Design the lower right body panel of a delivery vehicle, 200 a year. Lengths run forward from the middle between the axles, heights from the road.

It covers the flank from the sill at 180 mm to a seal at 722 mm, and meets the nose and tail panels 952 mm either way. The flank bulges gently, to 504 mm from the centreline. Tyres of 570 mm stand at ±780 mm and rise 38 mm over bumps. A battery hatch, 856 mm wide and centred, reaches from the sill up to 611 mm and must come straight out.

The panel can be held at deck height at ±300 and ±660 mm, and along upright stays at ±434 to ±440 mm. Two sonars (-605 and 590 mm) and a marker lamp (499 mm) snap in at 635 mm height; their barrels are 22 mm and their clips grip 3.1 mm at most. Expect sun, stones, washing and a 200 N push.

A panel 1.9 m long at 200 a year cannot repay an injection mould, so it is vacuum-formed from ABS on a one-sided tool, trimmed on a router and painted. The shallow bulge releases easily, and the router cuts every opening.

The 3 mm wall suits the sensors' clips; their holes are 22.2 mm, drilled square to the skin.

- **Wheel arches:** radius 322 mm about a point 290 mm up. That leaves 42 mm over the tyre for its 38 mm of bump.
- **Hatch opening:** 864 mm wide and up to 615 mm above the road, so a 4 mm seam runs round the hatch. It is open at the sill.

Between hatch and arch only a 26 mm leg is left on each side, too slender to stand alone. Both legs lie over the upright stays and are bonded there. Above the openings the panel is still about 107 mm high, which gives the deck's brackets something to hold.

The sun sets the gaps at the ends. ABS grows about 0.08 mm per metre and kelvin, so 40 K push each end out by 3 mm, and with a gap of only 2 mm the panels would jam. The ends therefore stop at ±948 mm, 5 mm from the nose and tail panels, whose edges lie 1 mm beyond the 952 mm line, at ±953 mm; that gap also takes the neighbours' own growth of just under 1 mm.

CAD program (build123d, mm):

```python
"""Right side."""

import functools
import math
from build123d import *

BODY = [
    (-150, -1130, 1130, 425, 60, 80),
    (60, -1192, 1190, 468, 72, 88),
    (280, -1219, 1226, 498, 84, 98),
    (500, -1218, 1226, 507, 100, 121),
    (725, -1193, 1200, 495, 128, 158),
    (950, -1146, 1155, 488, 138, 175),
    (1150, -1075, 1084, 480, 143, 181),
    (1281, -1003, 960, 449, 141, 173),
    (1334, -878, 774, 381, 133, 153),
    (1368, -544, 468, 250, 103, 112),
    (1388, -200, 200, 90, 45, 45),
    (1388, 140, -140, -63, -31, -31),
]
WALL = 3
SEAM = 4
SKIN = (0, WALL)
SILL, BELT, BELT_GAP = 180, 725, 6
WAIST = BELT - BELT_GAP / 2
ARCH_R, ARCH_Z = 322, 290
FASCIA_X = 952
SIDE_END = FASCIA_X - 4  # 40 K of sun push each end out by 3
HATCH_TOP = 613
BATTERY_HATCH = (-430, 430)
SIDE_SONARS = [(-605, 635), (590, 635)]
MARKER_AT = (499, 635)
SENSOR_HOLE = 22.2
WHEELBASE = 1560
AXLE = WHEELBASE / 2
CUT = Mode.SUBTRACT
KEEP = Mode.INTERSECT
SIDE = Plane.XZ


def outline(*corners):
    """A polygon; a third number rounds that corner."""
    with BuildSketch() as sketch:
        Polygon(*[c[:2] for c in corners], align=None)
        for u, v, radius in (c for c in corners if len(c) > 2 and c[2]):
            fillet(sketch.vertices().sort_by_distance((u, v, 0))[0], radius)
    return sketch.sketch


def oblong(u, v, radius=0):
    return outline((u[0], v[0], radius), (u[1], v[0], radius), (u[1], v[1], radius), (u[0], v[1], radius))


def about(middle, size):
    return middle - size / 2, middle + size / 2


def slot(a, b, width):
    with BuildSketch() as sketch:
        SlotCenterPoint(((a[0] + b[0]) / 2, (a[1] + b[1]) / 2), tuple(b), width)
    return sketch.sketch


def facing(point, way):
    """A place whose z points that way and whose x is level."""
    way = Vector(way)
    level = Vector(0, 0, 1).cross(way)
    return Plane(point, x_dir=level if level.length > 1e-6 else (1, 0, 0), z_dir=way).location


def ring(z, tail, nose, half, tail_corner, nose_corner):
    """The 24 control points of one row, from the nose round the left side."""

    def quarter(end, corner):
        return [(end, 0), (end - 0.08 * corner, 0.42 * half), (end - 0.3 * corner, 0.82 * half), (end - 1.1 * corner, 0.968 * half), (0.62 * end, 0.994 * half), (0.3 * end, half)]

    left = quarter(nose, nose_corner) + [(0, half)] + quarter(tail, -tail_corner)[::-1]
    return [(x, y, z) for x, y in left + [(x, -y) for x, y in left[-2:0:-1]]]


NET = [ring(*row) for row in BODY]


def surface(u, v, reach):
    """A point of the cubic B-spline over NET. reach would draw the top of the tail out backward; for this panel it stays 0."""

    def weights(t):
        return (1 - t) ** 3 / 6, (3 * t**3 - 6 * t * t + 4) / 6, (-3 * t**3 + 3 * t * t + 3 * t + 1) / 6, t**3 / 6

    def ease(t):
        t = min(max(t, 0), 1)
        return t * t * (3 - 2 * t)

    i, j = math.floor(u), min(int(v), len(NET) - 4)
    terms = [(a * b, NET[j + m][(i + k - 1) % 24]) for k, a in enumerate(weights(u - i)) for m, b in enumerate(weights(v - j))]
    x, y, z = (sum(w * p[axis] for w, p in terms) for axis in range(3))
    return Vector(x - reach * ease((-x - 830) / 170) * ease((z - 1085) / 210), y, z)


@functools.cache
def grid(reach):
    """Rows of points on the surface, each with its normal."""

    def spot(u, v):
        point = surface(u, v, reach)
        return point, (surface(u + 1e-4, v, reach) - point).normalized().cross((surface(u, v + 1e-4, reach) - point).normalized()).normalized()

    first, steps = (4, 5) if reach else (0, 3)
    return [[spot(i / steps, j / steps) for i in range(24 * steps)] for j in range(first * steps, (len(NET) - 3) * steps + 1)]


@functools.cache
def body(depth=0, reach=0):
    """All that lies deeper than this under the surface."""
    rows = [[point - normal * depth for point, normal in row] for row in grid(reach)]
    for row, z in ((rows[0], grid(reach)[0][0][0].Z), (rows[-1], rows[-1][0].Z)):
        row[:] = [Vector(p.X, p.Y, z) for p in row]
    return Solid.make_loft([Wire([Edge.make_spline(row, periodic=True, parameters=list(range(len(row) + 1)))]) for row in rows])


@functools.cache
def shell(outside, inside, reach=0):
    """The layer between two depths."""
    faces, rims = [], []
    for depth in (outside, inside):
        floor, crown = body(depth, reach).faces().filter_by(GeomType.PLANE).sort_by(Axis.Z)
        faces += [crown, *body(depth, reach).faces().filter_by(GeomType.BSPLINE)]
        rims.append(floor.outer_wire())
    return Solid(Shell([*faces, Face(rims[0], rims[1:])]))


@functools.cache
def pierce(start, way, depth=0):
    """Where a ray from inside leaves the body, and the normal there."""
    hits = [hit for face in body(depth).faces() for hit in face.find_intersection_points(Axis(start, way))]
    return max(hits, key=lambda hit: hit[0].dot(Vector(way)))


def on_side(side, x, z, depth=0):
    return facing(*pierce((x, 0, z), (0, side, 0), depth))


def skin(sketch, plane, span, layer=SKIN):
    """The part of a layer that lies behind a sketch."""
    add(shell(*layer), clean=False)
    extrude(plane.offset(min(span)) * sketch, max(span) - min(span), dir=plane.z_dir, mode=KEEP, clean=False)


def ports(d, places):
    """Holes drilled square to the skin."""
    add([place * Pos(0, 0, -14) * Solid.make_cylinder(d / 2, 22) for place in places], mode=CUT, clean=False)


def panel(sketch, plane, span, layer=SKIN, *drilled):
    with BuildPart() as part:
        skin(sketch, plane, span, layer)
        for d, places in drilled:
            ports(d, places)
    return part.part


RIGHT = (300, 600)
LEFT = (-600, -300)


def wheel_arches():
    return [slot((x, ARCH_Z), (x, 0), 2 * ARCH_R) for x in (-AXLE, AXLE)]


def hatch_outline(span, radius, grow):
    return outline((span[0] - grow, SILL - 2 * max(grow, 0)), (span[1] + grow, SILL - 2 * max(grow, 0)), (span[1] + grow, HATCH_TOP + grow, radius + grow), (span[0] - grow, HATCH_TOP + grow, radius + grow))


def lower_side(side, *openings):
    sketch = oblong(about(0, 2 * SIDE_END), (SILL, WAIST)) - wheel_arches() - openings
    return panel(sketch, SIDE, LEFT if side > 0 else RIGHT, SKIN, (SENSOR_HOLE, [on_side(side, *at) for at in (*SIDE_SONARS, MARKER_AT)]))


result = lower_side(-1, hatch_outline(BATTERY_HATCH, 65, SEAM / 2))
```
